A carriage on a linear axis needs a vane that shades three slotted photo switches as it passes them at 0.83 m/s. It mounts on the carriage's upright side face, on two M3 threads 20 mm apart along the travel; measured from their line, the face ends 4.5 mm below, the switches' forks open upward 63.5 mm below and are 9 mm deep, and their 5 mm gap runs from 2.05 mm inside the plane of the face to 2.95 mm outside it. Each end limit is first shaded 8 mm before the carriage meets its bumpers, and must stay shaded while these give up to another 8 mm; the depth in the forks is set at fitting, knocks can press the vane against a wall 6.5 mm inside the face, and 300 a year are made for use in a dry hall.

Width along the travel matters most. After a limit opens, the carriage can run on 8 mm to the bumpers and 8 mm into them. A blade narrower than 16 mm would let the limit close again, so this one is 20 mm wide.

The blade ends 67 mm below the screws, 3.5 mm inside the forks. Upright slots let it down another 2 mm. It is flat and 1.5 mm thick, which leaves 2.05 mm to one jaw and 1.45 mm to the other before coating.

A knock can push the tip 6.5 mm, to the wall. Over the 62.5 mm that hang free, that bends the root to 3 × 200,000 × 1.5 × 6.5 / (2 × 62.5²) = 750 MPa. Mild steel would stay bent and foul a fork; hard 301 strip springs back.

The outline is laser cut, which needs no die for 300 a year, and there is nothing to bend. The head widens to 30 mm to hold the two slots. The vane is tumbled and powder coated.

The model, in build123d:

```python
"""Flag. Lies flat, with the origin between its screws and the blade toward -y."""

from build123d import *

CLEAR = {3: 3.4, 4: 4.5, 5: 5.5, 6: 6.6}
FLAG_HOLES = 20
FLAG_SET = 2
FLAG_T, FLAG_W, FLAG_DROP, FLAG_HEAD_W, FLAG_HEAD_H, FLAG_R = 1.5, 20, 67, 30, 12, 1


def row(pitch, count, middle=0):
    """Evenly spaced places about a middle."""
    return [middle + (i - (count - 1) / 2) * pitch for i in range(count)]


with BuildPart() as flag:
    with BuildSketch() as outline:
        Rectangle(FLAG_HEAD_W, FLAG_HEAD_H)
        Rectangle(FLAG_W, FLAG_DROP, align=(Align.CENTER, Align.MAX))
        fillet(outline.vertices(), FLAG_R)
        with Locations(*[(x, FLAG_SET / 2) for x in row(FLAG_HOLES, 2)]):
            SlotCenterToCenter(FLAG_SET, CLEAR[3], rotation=90, mode=Mode.SUBTRACT)
    extrude(amount=FLAG_T)

result = flag.part
```
